A welder, often gloved, turns this part to raise or lower a torch, using up to 1 N m. It goes on an upright 8 mm shaft that stands 28 mm out of an end plate, with a flat for a set screw 13 mm above the plate; at the top of its travel a moving bracket, whose face stands 12 mm from the shaft's axis, rises 24 mm above the plate, and a lift plate stands 57 mm from the shaft's axis, so fingers need room on both counts. The shaft is a lead screw that nothing else keeps from dropping: the slide and torch, up to 100 N, hang from this part, whose lower face turns on the plate. One goes on each machine, 60 a year, among spatter and dust.

Fingers must get round the rim with the bracket fully raised, so the grip has to sit well above the shaft's end. I turn a knob with a tall hub from 6061-T6 bar, which is light and quick to cut.

The hub is 22 mm in diameter, which passes the bracket's face with 12 − 11 = 1 mm to spare, and 46 mm high. It puts the rim's underside 46 − 24 = 22 mm above the raised bracket. A hub only as long as the shaft would leave 4 mm, too little for a finger.

The rim is 62 mm in diameter and 12 mm thick, with a knurled edge. At 1 N m the hand pushes with 1 / 0.031 = 32 N. Its edge stays 57 − 31 = 26 mm from the lift plate.

An 8 mm bore runs right through, so it is drilled and reamed in one pass. An M5 set screw, 13 mm above the lower face, bears on the shaft's flat. It also carries the 100 N that hang from the shaft: tightened with 2 N m it presses with about 2 / (0.2 × 0.005) = 2000 N, and at a friction of 0.15 on both sides of the shaft it holds 2 × 0.15 × 2000 = 600 N. It goes in with thread locker, as the torch would drop if it worked loose.

The part in build123d (millimetres):

```python
"""Height knob."""

from functools import cache
from build123d import *

X = Vector(1, 0, 0)
Z = Vector(0, 0, 1)
ORIGIN = [(0, 0, 0)]
STANDING = (Align.CENTER, Align.CENTER, Align.MIN)
LEAD_IN = 0.5
LEAD_JOURNAL = 8
KNOB_D, KNOB_RIM, KNOB_HUB = 62, 12, (22, 26)
TALL_HUB = 46  # lifts the rim 22 mm clear of the raised bracket


def facing(at, way, across=None):
    """A place whose z axis points along way."""
    return Plane(origin=at, z_dir=way, x_dir=across).location


def boss(d, length, spots=ORIGIN, way=Z, mode=Mode.ADD):
    with Locations(*[facing(spot, way) for spot in spots]):
        Cylinder(d / 2, length, align=STANDING, mode=mode)


def holes(d, depth, spots=ORIGIN, way=Z):
    boss(d, depth, spots, way, Mode.SUBTRACT)


def outline(points):
    with BuildSketch() as sketch:
        with BuildLine():
            Polyline(*points, close=True)
        make_face()
    return sketch.sketch


def turned(profile):
    """Revolves (diameter, z) corners about z."""
    revolve(Plane.XZ * outline([(d / 2, z) for d, z in profile]), Axis.Z)


def knob(hub_l):
    hub, top = KNOB_HUB[0], hub_l + KNOB_RIM
    with BuildPart() as wheel:  # the rim is knurled
        turned([(0, 0), (hub - 1, 0), (hub, LEAD_IN), (hub, hub_l), (KNOB_D - 3, hub_l), (KNOB_D, hub_l + 1.5), (KNOB_D, top - 1.5), (KNOB_D - 3, top),
                (hub, top), (hub - 4, top + 2), (0, top + 2)])
        holes(LEAD_JOURNAL, top + 2)
        holes(5, hub / 2, [(hub / 2, 0, KNOB_HUB[1] / 2)], -X)
    return wheel.part


@cache
def make_height_knob():
    return knob(TALL_HUB)


result = make_height_knob()
```
